The robot wears a decorative belt that covers the joint at its waist. You have the right front section, between the buckle's frame and the rear half. Datum: the body's upright axis, y to the rear, heights over the floor.

The waist is a rounded oblong, 292 mm wide and 170 mm to the front, narrowest at height 575. The belt is 49 mm high, centred at 576.5. The buckle's frame ends at x = 100. Its outer 4 mm laps over your part from x = 92, and is glued. There the frame stands about 11 mm off the waist. The rear half starts at y = 0.4, stands 7 mm off the waist, and sends a 2.9 mm thread-forming screw forward at x = 152.5, height 576.5. That screw pulls the belt tight.

Outside faces must run on flush, with a raised line along the hip. It takes only bumps and wiping. 100 a year.

The strap is curved in two directions, tapers from 11 mm to 7 mm, and is needed a hundred times a year. Printed PA12 suits that: no tool, and it takes a thread-forming screw. It is painted afterwards.

The inside follows the waist with 0.35 mm of play, so that the belt goes on easily. The strap stops 0.4 mm short of the middle plane. With the rear half's own 0.4 mm this leaves a slit of 0.8 mm, which the screw can close to take up the play.

At the front a tongue 8 mm long reaches under the buckle frame's lap, with 0.15 mm for glue. It gives a bonded area and keeps the outer faces level.

At the side, a boss of 10 mm diameter and 14 mm length holds the screw in a 2.4 mm pilot hole, 9.6 mm deep. The hip line is a rib 14 mm high that stands 3 mm proud, and it largely hides the boss.

The part in build123d (millimetres):

```python
"""Right belt strap."""

import math
from bisect import bisect
from functools import cache
from build123d import *

BODY = [
    (40, 269, -282, 256, 2.8), (80, 273, -290, 262, 2.8), (130, 273, -290, 262, 2.8), (200, 268, -288, 252, 2.8),
    (266, 257, -279, 234, 2.7), (330, 232, -258, 206, 2.6), (420, 190, -222, 163, 2.5), (500, 158, -189, 128, 2.5),
    (575, 146, -170, 110, 2.6), (700, 158, -174, 121, 2.7), (850, 173, -177, 141, 2.8), (1000, 182, -177, 157, 2.9),
    (1120, 178, -160, 157, 2.9), (1190, 149, -118, 134, 2.9), (1250, 103, -66, 93, 2.7), (1283, 74, -43, 71, 2.5)]
BELT = [(515, 160, -191, 126, 2.6), (552, 154, -184, 120, 2.6), (601, 153, -180, 118, 2.6), (650, 157, -180, 121, 2.6)]
BOND = 0.15
BODY_STATIONS, BELT_STATIONS = range(40, 1301, 20), range(500, 661, 32)  # heights of the lofts' sections
BELT_Z = 576.5
BELT_H = 49
BELT_LUG_X = 152.5
BELT_JOINT = 100
BELT_RIB, BELT_RIB_H = (160, 14), 3
BELT_LUG_L = 14
BELT_PLAY, BELT_SLIT = 0.35, 0.8  # the belt's two screws take up its play on the waist
BUCKLE_Z = 580
BUCKLE_FRAME = (98, 158, 125)
UP = Vector(0, 0, 1)
BACK = Vector(0, 1, 0)
ON, MIDDLE, UNDER = ((Align.CENTER, Align.CENTER, end) for end in (Align.MIN, Align.CENTER, Align.MAX))
CUT = Mode.SUBTRACT
SIDES = (-1, 1)
PILOT_D = 2.4


def sin(degrees):
    return math.sin(math.radians(degrees))


def cos(degrees):
    return math.cos(math.radians(degrees))


def aim(point, way, across=None):
    """A place at point whose z points along way."""
    return Plane(origin=point, x_dir=across, z_dir=way).location


def block(x=(-400, 400), y=(-400, 400), z=(0, 1600)):
    return Solid.make_box(x[1] - x[0], y[1] - y[0], z[1] - z[0], Plane((x[0], y[0], z[0])))


def blend(rows, at):
    """The row at this place, on a curve through the rows that never overshoots them."""
    rates = [[(v - u) / (b[0] - a[0]) for u, v in zip(a, b)] for a, b in zip(rows, rows[1:])]
    slopes = [rates[0], *([2 * p * q / (p + q) if p * q > 0 else 0 for p, q in zip(a, b)] for a, b in zip(rates, rates[1:])), rates[-1]]
    if not rows[0][0] < at < rows[-1][0]:
        end = 0 if at <= rows[0][0] else -1
        return [v + s * (at - rows[end][0]) for v, s in zip(rows[end], slopes[end])]
    k = bisect([r[0] for r in rows], at) - 1
    h = rows[k + 1][0] - rows[k][0]
    t = (at - rows[k][0]) / h
    return [(1 + 2 * t) * (1 - t) ** 2 * a + t * (1 - t) ** 2 * h * p + t * t * (3 - 2 * t) * b + t * t * (t - 1) * h * q
            for a, b, p, q in zip(rows[k], rows[k + 1], slopes[k], slopes[k + 1])]


def rim(row, angle, middle=0):
    """The point of a row's outline at an angle from the front; the outline is widest at middle."""
    z, half, front, back, n = row
    r = (abs(sin(angle)) ** n + abs(cos(angle)) ** n) ** (-1 / n)
    return Vector(half * sin(angle) * r, middle + (front - middle if cos(angle) > 0 else middle - back) * cos(angle) * r, z)


def level_ring(z, angles, inset=0, rows=BODY):
    """Points and outward normals of the skin at one height, for a skin that lies inset further in."""
    below, row, above = (blend(rows, z + step) for step in (-0.5, 0, 0.5))
    normals = [(rim(row, a + 0.1) - rim(row, a - 0.1)).cross(rim(above, a) - rim(below, a)).normalized() for a in angles]
    return [(rim(row, a) - n * inset, n) for a, n in zip(angles, normals)]


def lofted(rings):
    return Solid.make_loft([Wire([Edge.make_spline(ring, periodic=True, parameters=list(range(len(ring) + 1)))]) for ring in rings])


@cache
def sections(belt):
    return [level_ring(z, [90 + 7.5 * k for k in range(48)], 0, BELT if belt else BODY) for z in (BELT_STATIONS if belt else BODY_STATIONS)]


def skin_rings(inset, belt=False):
    return [[p - Vector(n.X, n.Y) * (inset / (1 - n.Z ** 2)) for p, n in ring] for ring in sections(belt)]


@cache
def skin(inset=0, belt=False):
    """The body (or the belt) as one solid; inset is measured square to the skin."""
    return lofted(skin_rings(inset, belt))


def prism(face, plane, start, end):
    """A sketch's face, laid on a plane and drawn out between two distances along its normal."""
    return Solid.extrude(plane.offset(start) * face, plane.z_dir * (end - start))


def oblong(width, height, radius=None, grow=0):
    """A rectangle with round corners, or with round ends."""
    with BuildSketch() as outline:
        if radius:
            RectangleRounded(width + 2 * grow, height + 2 * grow, radius + grow)
        elif width == height:
            Circle(width / 2 + grow)
        else:
            SlotOverall(width + 2 * grow, height + 2 * grow)
    return outline.face()


def facing(z, turn=0, offset=0):
    """An upright plane through the body's axis that faces the front, or so many degrees round to the right."""
    across = Vector(cos(turn), sin(turn))
    return Plane(across * offset + UP * z, across, (sin(turn), -cos(turn), 0))


def drill(places, diameter, depth=None):
    """Holes at these places in the piece that is being built: through, or so deep."""
    with Locations(*places):
        Cylinder(diameter / 2, depth or 400, align=UNDER if depth else MIDDLE, mode=CUT)


BELT_LUGS = [aim((s * BELT_LUG_X, 0, BELT_Z), BACK) for s in SIDES]


def belt_half(outline, way):
    with BuildPart() as belt:
        half = prism(outline, facing(BELT_Z, 90 + 90 * way), BELT_SLIT / 2, 250)
        add(skin(0, True) & half)
        for s in SIDES:  # a raised rib along each hip
            add(skin(-BELT_RIB_H, True) & (prism(oblong(*BELT_RIB), facing(BELT_Z, s * 90), 120, 200) & half))
        for at in BELT_LUGS:
            with Locations(at * Pos(0, 0, way * (BELT_LUG_L + BELT_SLIT) / 2)):
                Cylinder(5, BELT_LUG_L)
        add(skin(-BELT_PLAY), mode=CUT)
    return belt.part


def belt_lap(gap):
    """The room that the buckle's frame takes of the belt: its ends lap over the straps."""
    end, lap = BELT_JOINT + gap, BELT_JOINT - 8 + gap
    return block(x=(-end, end)) - (skin(4 + gap, True) - block(x=(-lap, lap)))


@cache
def belt_front():
    top, wide, high = BUCKLE_FRAME
    with BuildSketch() as outline:
        Rectangle(400, BELT_H)
        with Locations((0, BUCKLE_Z - BELT_Z)):
            half = [(top / 2, -high / 2), (wide / 2 + 6, -22), (wide / 2 + 6, 18), (top / 2, high / 2)]
            Polygon(*half, *[(-x, y) for x, y in half[::-1]], align=None)
        fillet([v for v in outline.vertices() if abs(v.X) < 150], 14)
    return belt_half(outline.face(), -1)


@cache
def make_right_belt_strap():
    with BuildPart() as strap:
        add((belt_front() & block(x=(0, 400))) - belt_lap(BOND))
        drill(BELT_LUGS[1:], PILOT_D, 10)
    return strap.part


result = make_right_belt_strap()
```
